Job: hold the fixed shaft of a wheel hub motor against a carrier block, so that it can neither turn nor tilt, and let the motor come off for service. Datum: the carrier's flat face, on the shaft's centre line.
- Shaft: 17 mm in diameter with two flats 14 mm apart, one lying on the carrier's face. The carrier is 36 mm long along the shaft.
- Carrier: four M6 threads, 22 mm apart along the shaft and 29 across, and two 5 mm pins standing 5 mm proud, 14.5 mm either side of the shaft at mid-length.
- A 5 mm steel bracket lies on the outer side, under the same screws, and needs a flat face 24 mm from the carrier.
- Motor torque up to 18 N m; the wheel tilts the shaft with up to 40 N m.
- A plate edge lies 40 mm from the carrier's face.
- Number: 2,000 a year.

A block of 6061 aluminium, 36 x 40 mm, sawn from flat bar. Clamping face, shaft bed and holes are milled in one set-up, so they agree with each other.

The bed is 17.1 mm wide, with its floor 14 mm from the carrier, so it presses on the shaft's upper flat. The face beside it stays 0.4 mm off the carrier; without that gap the cap could close on the block and leave the shaft loose.

The flats are 9.6 mm wide, so 18 N m presses on their opposite edges with 18 / 0.0096 = 1.9 kN. It acts 4.8 mm off the middle, so each of the two nearer screws takes about 0.6 kN, which an M6 exceeds many times over. The 40 N m would turn the shaft sideways in the bed, whose walls hold it along 36 mm. Friction and the pins pass that on, with at most 40 / 0.029 = 1.4 kN a pin.

Above the shaft 10 mm of metal remains, up to the flat outer face for the bracket. The screw holes are 6.6 mm. Blind 5.1 mm holes slip over the pins and place the cap, so the screws only clamp.

The model, in build123d:

```python
"""Clamp cap. Clamps the motor's shaft by its flats on the carrier, whose face lies on z = 0."""

import math
from build123d import *

SHAFT_D = 17
SHAFT_FLATS = 14
BLOCK_L = 36
BLOCK_T = 24
CAP_W, CAP_HOLES, CLAMP_GAP, SHAFT_SLOT = 40, (22, 29), 0.4, SHAFT_D + 0.1
DOWEL_HOLE = 5.1
DOWEL_DEPTH = 11
CLEAR = {3: 3.4, 4: 4.5, 5: 5.5, 6: 6.6}  # clearance holes
LOW = (Align.CENTER, Align.CENTER, Align.MIN)


def grid(pitch, at=(0, 0)):
    """Four places on a rectangle about at."""
    return [(at[0] + i * pitch[0] / 2, at[1] + j * pitch[1] / 2) for i in (-1, 1) for j in (-1, 1)]


def pair(pitch, at=(0, 0), angle=0):
    """Two places on a line through at."""
    return [(at[0] + i * pitch / 2 * math.cos(math.radians(angle)), at[1] + i * pitch / 2 * math.sin(math.radians(angle))) for i in (-1, 1)]


DOWEL_POINT = DOWEL_HOLE / 2 * math.tan(math.radians(20))  # of a 140 degree drill
CAP_DOWELS = pair(CAP_HOLES[1], angle=90)


def dowel_hole():
    """The room of a blind hole that slips over a dowel, from z = 0 down."""
    with BuildPart() as room:
        with BuildSketch(Plane.XZ):
            Polygon((0, 0), (DOWEL_HOLE / 2, 0), (DOWEL_HOLE / 2, -DOWEL_DEPTH), (0, -DOWEL_DEPTH - DOWEL_POINT), align=None)
        revolve(axis=Axis.Z)
    return room.part


with BuildPart() as cap:
    with Locations((0, 0, CLAMP_GAP)):
        Box(BLOCK_L, CAP_W, BLOCK_T - CLAMP_GAP, align=LOW)
    Box(BLOCK_L, SHAFT_SLOT, SHAFT_FLATS, align=LOW, mode=Mode.SUBTRACT)
    with Locations(*grid(CAP_HOLES)):
        Hole(CLEAR[6] / 2)
    with Locations(*[Location((x, y, CLAMP_GAP), (180, 0, 0)) for x, y in CAP_DOWELS]):
        add(dowel_hole(), mode=Mode.SUBTRACT)

result = cap.part
```
